- A toy robot's ear carries an upright fin, open toward the head. This part closes it and completes its rounded shape.
- Datum, mm: ear's centre on the cheek; x backward, y up, z outward.
- The fin's open edge is an oval, 24 wide and 34 high, centred at (−11, 25, 1.5), swept back 0.25 mm per mm of height. Its plane drops 0.28 in z per mm upward and 0.14 per mm backward.
- The ear's disc, 37 across, cuts into the oval from below.
- A post for a 2.2 mm screw (head 4.2) ends at (−10.5, 30, −0.6).
- The helmet's surface passes z −2 at y 18, −7 at y 26 and −14 at y 32.
- A child may push the fin backward with 30 N at the screw.
- Yearly need: 100,000.

The cover mirrors the fin's oval and bulges 5 mm toward the head, which still clears the helmet where it falls away. It is a shell 1.6 mm thick in the middle and about 2.4 at the top edge. It adds little against the 30 N push: one screw holds it, its edge only butts against the ear's, and its lower end stops short of the disc. The two halves therefore do not work as a closed box, and the ear's half must be strong enough to bear the push alone.

An arc of 37.3 mm is cut from the lower end to pass the ear's disc with 0.15 mm to spare.

One screw holds it. A tube 7 mm across runs in from the post's end, and the head lies sunk on a 1.4 mm floor, about 1 mm below the surface, where fingers do not catch it.

Injection-moulded ABS takes the double curve and the colour. The mould's parting follows the slanted edge, so the seam stays on the joint with the ear.

CAD program (FreeCAD, mm):

```python
"""Left fin cover."""

import math
import FreeCAD as App
import Part
from FreeCAD import Vector

LEFT, RIGHT = 1, -1
FINE_DRAFT = 0.7  # posts, ribs and bores, degrees
CLEAR_D = 2.4
WELL_D, WELL_TUBE_D, WELL_FLOOR = 4.8, 7, 1.4  # the sunk seat of a screw
EAR_D = 37
FIN_CENTRE = (-11, 25, 1.5)
FIN_WIDTH = 24
FIN_LENGTH = 34
FIN_IN = 5
FIN_WALL = 1.6
FIN_SWEEP, FIN_LEAN, FIN_TOE = 0.25, 0.28, 0.14
FIN_SCREW = Vector(-10.5, 30, -0.6)
Z = Vector(0, 0, 1)


def slope(degrees):
    return math.tan(math.radians(degrees))


def well(at, way, length):
    """The tube round a sunk screw, from the joint toward the wall."""
    r = WELL_TUBE_D / 2
    return Part.makeCone(r, r + length * slope(FINE_DRAFT), length, at, way)


def well_bore(at, way, length):
    r, clear = WELL_D / 2, CLEAR_D / 2
    hole = Part.makeCylinder(clear, WELL_FLOOR + 0.1, at - way * 0.1, way)
    socket = Part.makeCone(r, r + length * slope(FINE_DRAFT), length - WELL_FLOOR, at + way * WELL_FLOOR, way)
    return hole.fuse(socket)


def fin_slant():
    """Sweeps the fin backward, and leans it in toward the crown."""
    x, y, z = FIN_CENTRE
    return App.Matrix(
        FIN_WIDTH / FIN_LENGTH, FIN_SWEEP, 0, x,
        0, 1, 0, y,
        -FIN_TOE * FIN_WIDTH / FIN_LENGTH, -FIN_LEAN - FIN_TOE * FIN_SWEEP, 1, z,
        0, 0, 0, 1,
    )


def fin_half(depth, wall=0.0):
    """The outer (depth > 0) or inner half of the fin; with a wall, the room in it."""
    way = math.copysign(1, depth)
    r, h, under = FIN_LENGTH / 2 - 1.35 * wall, depth - way * wall, -way * bool(wall)
    curve = Part.BezierCurve()
    curve.setPoles([Vector(r, 0, under), Vector(r - 0.3, 0, 0.72 * h), Vector(0.62 * r, 0, h), Vector(1, 0, h)])
    lines = Part.makePolygon([Vector(1, 0, h), Vector(0, 0, h), Vector(0, 0, under), Vector(r, 0, under)])
    profile = Part.Face(Part.Wire([curve.toShape()] + lines.Edges))
    half = Part.makeSolid(profile.revolve(Vector(0, 0, 0), Z, 360))
    return half.transformGeometry(fin_slant())


hand = LEFT

cover = fin_half(-FIN_IN).cut(fin_half(-FIN_IN, FIN_WALL))
# The tube is cut off inside the wall
tube = well(FIN_SCREW, -Z, 8).common(fin_half(-FIN_IN, FIN_WALL / 2))
cover = cover.fuse(tube).removeSplitter()
ear = Part.makeCylinder((EAR_D + 0.3) / 2, 30, Vector(0, 0, -15))
cover = cover.cut([well_bore(FIN_SCREW, -Z, 8), ear]).removeSplitter()
if hand == RIGHT:
    cover = cover.mirror(Vector(0, 0, 0), Z)

result = cover
Part.show(result)
```
